- Closes the top of each of a welding positioner's two columns: 400 a year.
- The column is a U of 8 mm steel sheet, 430 wide and 270 deep outside, with rear outer corners of 18 mm radius. A 12 mm face plate closes its front, flush with the ends of the U. All end at one level, and the closure is permanent; service is through a window in the back.
- In one column a drive turns the work about an axis 127 mm below that level. Its peak of 1.85 kN m tries to rack the face plate sideways in its own plane. The drive's round mount, 262 mm across, sits against the front of that plate in a seat 266 mm across, milled 1 mm deep. Seat and mount run out over the plate's top edge; the mount rises 4 mm above that level.
- A fitter may lean or kneel on it: 1 kN.
- Keep spatter and dust off the motor and leads inside. Nothing stands above.

An open U can lozenge when the drive reacts against its face; a plate welded across the top ties the three walls and the face together. So this is a structural lid, not a cover.

It is 8 mm S235, the same as the shell, which lets both be cut from one thickness of stock. That is ample for a kneeling fitter and thick enough to weld without buckling.

The outline follows the shell: 430 mm wide, with 18 mm radii at the two rear corners, so no edge overhangs where people pass. At the front it stops 2 mm short of the face plate's plane and is 268 mm deep. That leaves a ledge on the 12 mm plate for the weld. In the drive's column the milled seat takes 1 mm of this ledge over the middle 79 mm, and a bead there would keep the mount from seating. On that column the middle 90 mm of the front weld must be left out, and the joint there filled with sealant. There are no holes, bends or machined faces. It is painted with the column after welding.

CAD program (build123d, mm):

```python
"""Column top. z = 0 is the level where the column's walls end; y counts from the middle of the positioner, with the face plate's front at 1355."""

import math
from dataclasses import dataclass
from build123d import *

def polar(radius, angle):
    return radius * math.cos(math.radians(angle)), radius * math.sin(math.radians(angle))


def hull(circles, grow=0):
    """The outline round circles (x, y, r), counter-clockwise; a negative r is a hollow."""
    circles, runs, edges = [(Vector(x, y), r + grow) for x, y, r in circles], [], []
    for (a, ra), (b, rb) in zip(circles, circles[1:] + circles[:1]):
        heading = math.degrees(math.atan2((b - a).Y, (b - a).X) + math.asin((ra - rb) / (b - a).length))
        out = Vector(polar(1, heading - 90))
        runs.append((a + out * ra, b + out * rb, Vector(polar(1, heading))))
    for (start, end, way), after in zip(runs, runs[1:] + runs[:1]):
        edges.append(Edge.make_line(start, end))
        if (after[0] - end).length > 1e-6:
            edges.append(Edge.make_tangent_arc(end, way, after[0]))
    return Face(Wire(edges))


def prism(face, start, end, place=Location()):
    return Solid.extrude(face.moved(place * Pos(0, 0, start)), Plane(place).z_dir * (end - start))


@dataclass(frozen=True)
class Strip:
    """Bent sheet, whose middle runs through the path's points in the xy plane of a place, and which is wide along that place's z."""
    path: list
    thick: float
    radius: float  # inside the bends
    span: tuple
    place: Location

    def legs(self):
        """Start, end and direction of each flat."""
        points = [Vector(p) for p in self.path]
        ways = [(b - a).normalized() for a, b in zip(points, points[1:])]
        backs = [0, *((self.radius + self.thick / 2) * math.tan(math.radians(a.get_angle(b)) / 2) for a, b in zip(ways, ways[1:])), 0]
        return [(points[k] + w * backs[k], points[k + 1] - w * backs[k + 1], w) for k, w in enumerate(ways)]

    def solid(self):
        sides = [[(a + Vector(-w.Y, w.X) * off, b + Vector(-w.Y, w.X) * off, w) for a, b, w in self.legs()] for off in (self.thick / 2, -self.thick / 2)]
        edges = [Edge.make_line(sides[0][0][0], sides[1][0][0]), Edge.make_line(sides[0][-1][1], sides[1][-1][1])]
        for legs in sides:
            edges += [Edge.make_line(a, b) for a, b, _ in legs] + [Edge.make_tangent_arc(b, w, after[0]) for (_, b, w), after in zip(legs, legs[1:])]
        return prism(Face(Wire(edges)), *self.span, self.place)


FRAME_WIDE = 590
RAIL = (60, 120)
FOOT_PLATE = (FRAME_WIDE, 310, 20)
COLUMN_WIDE = 430
COLUMN_Y = (1355, 1625)
COLUMN_TOP = 1025
COLUMN_WALL = 8
COLUMN_Z = (RAIL[1] + FOOT_PLATE[2], COLUMN_TOP - COLUMN_WALL)
COLUMN = Strip([(side * (COLUMN_WIDE - COLUMN_WALL) / 2, COLUMN_Y[back] - back * COLUMN_WALL / 2) for side, back in ((-1, 0), (-1, 1), (1, 1), (1, 0))], COLUMN_WALL, 10, COLUMN_Z, Location())

x, r, front = COLUMN_WIDE / 2, COLUMN.radius + COLUMN_WALL, COLUMN_Y[0] + 2  # set back for its weld
with BuildPart() as top:
    extrude(hull([(-x, front, 0), (x, front, 0), (x - r, COLUMN_Y[1] - r, r), (r - x, COLUMN_Y[1] - r, r)]), COLUMN_WALL)

result = top.part
```
